The side arm of a pair of glasses, right hand. Measure lengths rearward from the front face of its hinge housing, and widths outward from the hinge screw.

The housing has an open seat from 12.5 to 21 mm, 4 mm high, between 1.3 and 2.5 mm outward. It points 6 degrees outward from straight back, and the two hinge screws are 132 mm apart. A bought plastic tip, 79 mm long and 3.2 mm thick at the ear, covers the rear from 59.5 to 138.5 mm; it is sold for a flat core 1.2 by 1.8 mm, and its bore widens over the first 4 mm to take a strip 3.6 mm high at the mouth.

The ear's top is about 90 mm back, on heads from 140 mm wide, and the arm must press lightly on the narrowest. The optician rebends the ear end warm, and it has to keep that shape. Worst load: 0.8 N outward at the end. Skin and sweat. Quantity: 40,000 a year.

Both neighbours want 1.2 mm of thickness, so the arm is one flat strip of 304 stainless, blanked and then bowed. It fills the housing's seat flush and is brazed there over 8.5 mm.

The strip is 4 mm high at the housing and 3.6 mm where the tip begins. Within the next 4 mm, hidden under the tip, it narrows to the 1.8 mm core. The core runs on through the ear bend to 135.5 mm, so metal, not plastic, holds the optician's shape.

Seen from above, it bows inward 11 degrees on a 160 mm radius. That brings the tips to about 132 mm apart at the ears, less than the narrowest head. It drops 35 degrees behind the ear and turns in a further 18.

The weakest section is the start of the core: 0.8 N x 64 mm over 0.43 mm³ is about 120 MPa, which 304 bears even when soft.

CAD program (CadQuery, mm):

```python
"""Right temple. Origin on the hinge screw, x outward, y forward, z up.

The front face of the hinge housing, here called the block, is at y = -1.5.
"""

from math import cos, radians, sin
import cadquery as cq

KNUCKLE, HINGE_OUT = 1.5, 2.5
BLOCK_L = 21
TEMPLE_L, TEMPLE_T, TEMPLE_H, TEMPLE_REAR_H = 140 - KNUCKLE, 1.2, 4, 3.6
TEMPLE_IN = HINGE_OUT - TEMPLE_T
TEMPLE_AT = 12.5
BOW_R, BOW = 160, 11
EAR_AT, EAR_R, EAR_DROP, TURN_IN_R, TURN_IN = 89, 35, 35, 64, 18
CORE_H, CORE_NECK, CORE_L = 1.8, (60.5, 63.5), 135.5
TEMPLE_ROWS = [(TEMPLE_AT, TEMPLE_H), (BLOCK_L, TEMPLE_H), (CORE_NECK[0], TEMPLE_REAR_H), (CORE_NECK[1], CORE_H), (CORE_L, CORE_H)]


def chord(radius, turn, heading):
    """The step from start to end of an arc that sets off at a heading and turns clockwise."""
    length, angle = 2 * radius * sin(radians(turn / 2)), radians(heading - turn / 2)
    return length * cos(angle), length * sin(angle)


def temple_lines():
    """The temple's middle line from above, and its centre line in the flat blank."""
    bow_l, turn_l, ear_l = BOW_R * radians(BOW), TURN_IN_R * radians(TURN_IN), EAR_R * radians(EAR_DROP)
    plan = (
        cq.Workplane("XY")
        .moveTo(TEMPLE_IN + TEMPLE_T / 2, -KNUCKLE)
        .polarLine(BLOCK_L, -90)
        .tangentArcPoint(chord(BOW_R, BOW, -90))
        .polarLine(EAR_AT - BLOCK_L - bow_l, -90 - BOW)
        .tangentArcPoint(chord(TURN_IN_R, TURN_IN, -90 - BOW))
        .polarLine(TEMPLE_L - EAR_AT - turn_l, -90 - BOW - TURN_IN)
        .wire()
    )
    flat = (
        cq.Workplane("XY")
        .lineTo(EAR_AT, 0)
        .tangentArcPoint(chord(EAR_R, EAR_DROP, 0))
        .polarLine(TEMPLE_L - EAR_AT - ear_l, -EAR_DROP)
        .wire()
    )
    return plan.val(), flat.val()


PLAN, FLAT = temple_lines()


def on_temple(length):
    """The plane across the temple, so far behind the block's face: x outward, y up."""
    point, slope = FLAT.positionAt(length / TEMPLE_L), FLAT.tangentAt(length / TEMPLE_L)
    u, up = point.x / TEMPLE_L, cq.Vector(0, 0, 1)
    along = PLAN.tangentAt(u)
    return cq.Plane(
        origin=PLAN.positionAt(u) + up * point.y,
        xDir=up.cross(along),
        normal=along * slope.x + up * slope.y,
    )


def stations(rows, start, end, count):
    """Evenly spaced planes across the temple, each with its sizes, straight between the rows."""
    for length in [start + (end - start) * k / count for k in range(count + 1)]:
        a, b = next(pair for pair in zip(rows, rows[1:]) if round(length, 6) <= pair[1][0])
        yield on_temple(length), [low + (high - low) * (length - a[0]) / (b[0] - a[0]) for low, high in zip(a[1:], b[1:])]


def make_temple(thickness=TEMPLE_T):
    """Bowed strip that narrows to a core, which runs on through the ear bend."""
    bend_ends = [BLOCK_L + BOW_R * radians(BOW), EAR_AT, EAR_AT + EAR_R * radians(EAR_DROP)]
    marks = sorted([row[0] for row in TEMPLE_ROWS] + bend_ends)
    temple = cq.Workplane("XY")
    for start, end in zip(marks, marks[1:]):
        sections = [
            cq.Workplane(plane).rect(thickness, height).val()
            for plane, (height,) in stations(TEMPLE_ROWS, start, end, 6)
        ]
        temple = temple.union(cq.Workplane(obj=cq.Solid.makeLoft(sections)))
    return temple


result = make_temple()
```
